Please design the top plate of a two-wheeled maze robot. It ties eight M3 pillars together and carries the controller. Dimensions are in mm from the axle's middle, forward being −y.

The pillars stand at (±24.5, ±55) and (±61.5, ±21.5). Four more M3 pillars on top, at (±36.5, ±12), hold an 80 × 30 controller. Below the plate are three sensor trimmers, at about (−3, −37), (32, −30) and (−34, −24), which a teacher must reach with a screwdriver from above. Motor leads with plugs 5.8 × 4.4 come up near (±36.5, −3.5). Sensor leads come up between x = −15.3 and 5.3 at y = 19, and the battery lead passes there too.

The wheels, 33 in diameter and lying beyond x = ±50, reach 1.5 above the plate's underside. A hand may press on the middle with 100 N. The robot turns inside a 160 circle, and pupils want to see inside. Yearly need: 300.

A clear view and a flat shape suggest translucent acrylic, laser-cut in one setting. I make it 3 mm thick and check the hand load as a beam between the end pillars, 110 mm apart. The bending moment is 2,750 N mm. At the axle 84 mm of width remains, so the stress is 2,750 / 126 = 22 MPa, against about 70 at break. The ear pillars help further.

Since the wheels rise past the underside, both sides are notched to x = ±49.

Three windows, 19.5 mm square, open over the trimmers. They lie ahead of the controller, so it never blocks the screwdriver, and their 4 mm corners spare the acrylic sharp notches. Two 7 mm openings pass the motor plugs, and one of 25 × 10 mm passes the sensor and battery leads just behind the controller. Two rear windows, two rear slots and a small middle slot complete the pattern. Twelve 3.2 mm holes take the M3 screws.

The part in CadQuery (millimetres):

```python
"""Upper deck."""

import math
import cadquery as cq

DECK_T = 3
M3_HOLE = 3.2
DECK_ENDS = [(62.5, 250), (-61.5, 600)]  # rear and front: y of the end, radius of its flanks
DECK_CORNER_X = 26.5  # where flank and end would meet
DECK_EAR_X = 73  # where flank and notch would meet
CORNER_R, EAR_R = 24, 2.5
NOTCH_X, NOTCH_Y, NOTCH_R = 49, 16.5, 0.5
END_PILLAR = (24.5, 55)
EAR_PILLAR = (61.5, 21.5)
WINDOW, WINDOW_R = 19.5, 4
UPPER_OPENINGS = [
    (0, -37, WINDOW, WINDOW, WINDOW_R),  # over the front sensor's trimmer
    (29.5, -26.5, WINDOW, WINDOW, WINDOW_R),  # over the side sensors' trimmers
    (32.5, 30, WINDOW, WINDOW, WINDOW_R),  # rear windows
    (16.5, 49, 11, 3, 1),  # rear slots
    (0, -15.5, 9, 5, 1),  # middle slot
    (36.5, -3.5, 7, 7, 1.5),  # for the motor leads
]
LEAD_WAY = (-5, 21, 25, 10, 2.5)  # for the sensor and battery leads
BOARD_HOLE = (36.5, 12)


def four(x, y):
    return [(-x, -y), (x, -y), (x, y), (-x, y)]


def paired(openings):
    return [(side * x, *rest) for x, *rest in openings for side in ((-1, 1) if x else (1,))]


DECK_PILLARS = four(*END_PILLAR) + four(*EAR_PILLAR)
BOARD_PILLARS = four(*BOARD_HOLE)


def deck_quarter(end_y, flank_r):
    way = math.copysign(1, end_y)
    corner, ear, notch = (DECK_CORNER_X, end_y), (DECK_EAR_X, way * NOTCH_Y), (NOTCH_X, way * NOTCH_Y)

    # the flank bulges outwards from its chord
    run, rise = ear[0] - corner[0], abs(corner[1] - ear[1])
    chord = math.hypot(run, rise)
    bulge = flank_r - math.sqrt(flank_r**2 - (chord / 2) ** 2)
    flank_middle = (
        (corner[0] + ear[0]) / 2 + bulge * rise / chord,
        (corner[1] + ear[1]) / 2 + way * bulge * run / chord,
    )

    quarter = (
        cq.Workplane("XY")
        .moveTo(0, 0)
        .lineTo(NOTCH_X, 0)
        .lineTo(*notch)
        .lineTo(*ear)
        .threePointArc(flank_middle, corner)
        .lineTo(0, end_y)
        .close()
        .extrude(DECK_T)
    )
    for at, radius in ((corner, CORNER_R), (ear, EAR_R), (notch, NOTCH_R)):
        quarter = quarter.edges(cq.selectors.NearestToPointSelector((*at, DECK_T / 2))).fillet(radius)
    return quarter


rear, front = [deck_quarter(*end) for end in DECK_ENDS]
deck = rear.union(front).mirror("YZ", union=True)

for x, y, width, length, radius in paired(UPPER_OPENINGS) + [LEAD_WAY]:
    deck = deck.cut(
        cq.Workplane("XY")
        .box(width, length, DECK_T, centered=(True, True, False))
        .edges("|Z")
        .fillet(radius)
        .translate((x, y, 0))
    )

deck = deck.cut(
    cq.Workplane("XY").pushPoints(DECK_PILLARS + BOARD_PILLARS).circle(M3_HOLE / 2).extrude(DECK_T)
)

result = deck
```
